The helmsman reads a compass card against this fixed mark, which stands in liquid inside the bowl; each compass has two, so 600 are needed a year. Heights are from the card's face and radii from its centre: the card's edge is at 75 mm radius and can dip or rise 13 mm as the card tilts, and the bowl's bore is at 82.5 mm. The mark is fixed in a hole 0.8 mm wide and 4 mm deep, at 84.2 mm radius in a ledge 18.8 mm up, with the glass 1.6 mm above the ledge and a gasket beginning at 86 mm; it must be thin, easily seen against white, and non-magnetic.

A mark thinner than a degree, which is 1.3 mm at the card's edge, can be read without hiding the scale. I use 0.6 mm nickel silver wire, painted black against the white bowl.

The wire rises from its hole, crosses the ledge 0.4 mm above it and turns down at 77.5 mm radius. That leaves 0.6 mm under the glass. Beside the card the gap is 2.2 mm: the card can't touch, and an eye 10 degrees to one side misreads by only 2.2 × tan 10° = 0.4 mm, about 0.3 degrees.

It ends 15 mm below the card's face, so the edge still has wire beside it when the card dips 13 mm.

Both bends have the same 1 mm radius, so one simple tool makes them. The foot is soldered into the hole, with 0.1 mm all round for the solder.

The part in OpenSCAD (millimetres):

```openscad
// Lubber wire.

$fn = 96;

RIM_Z = 27;
GLASS_T = 5;
RUBBER_GAP = 1.6;
SEAT_Z = RIM_Z - GLASS_T - 2 * RUBBER_GAP;
// black wires beside the card's edge, ahead and to port
LUBBER_D = 0.6;
LUBBER_R = 77.5;
LUBBER_TOP = 19.5;
LUBBER_END = -15;
LUBBER_BEND = 1;
LUBBER_FOOT_R = 84.2;
LUBBER_FOOT = 4;

eps = 0.01;

module wire(length) {
    cylinder(h = length, d = LUBBER_D);
}

// Quarter turn about the origin, from +x up to +z.
module bend() {
    rotate([90, 0, 0])
        rotate_extrude(angle = 90)
            translate([LUBBER_BEND, 0])
                circle(d = LUBBER_D);
}

// Out of its hole at the origin, in over the edge of the seat, and down past the card.
module lubber_line() {
    x = LUBBER_R - LUBBER_FOOT_R;
    top = LUBBER_TOP - SEAT_Z;
    end = LUBBER_END - SEAT_Z;

    union() {
        translate([0, 0, -LUBBER_FOOT])
            wire(top - LUBBER_BEND + LUBBER_FOOT + eps);
        translate([-LUBBER_BEND, 0, top - LUBBER_BEND])
            bend();
        translate([x + LUBBER_BEND - eps, 0, top])
            rotate([0, 90, 0])
                wire(-x - 2 * LUBBER_BEND + 2 * eps);
        translate([x + LUBBER_BEND, 0, top - LUBBER_BEND])
            mirror([1, 0, 0])
                bend();
        translate([x, 0, end])
            wire(top - LUBBER_BEND - end + eps);
    }
}

lubber_line();
```
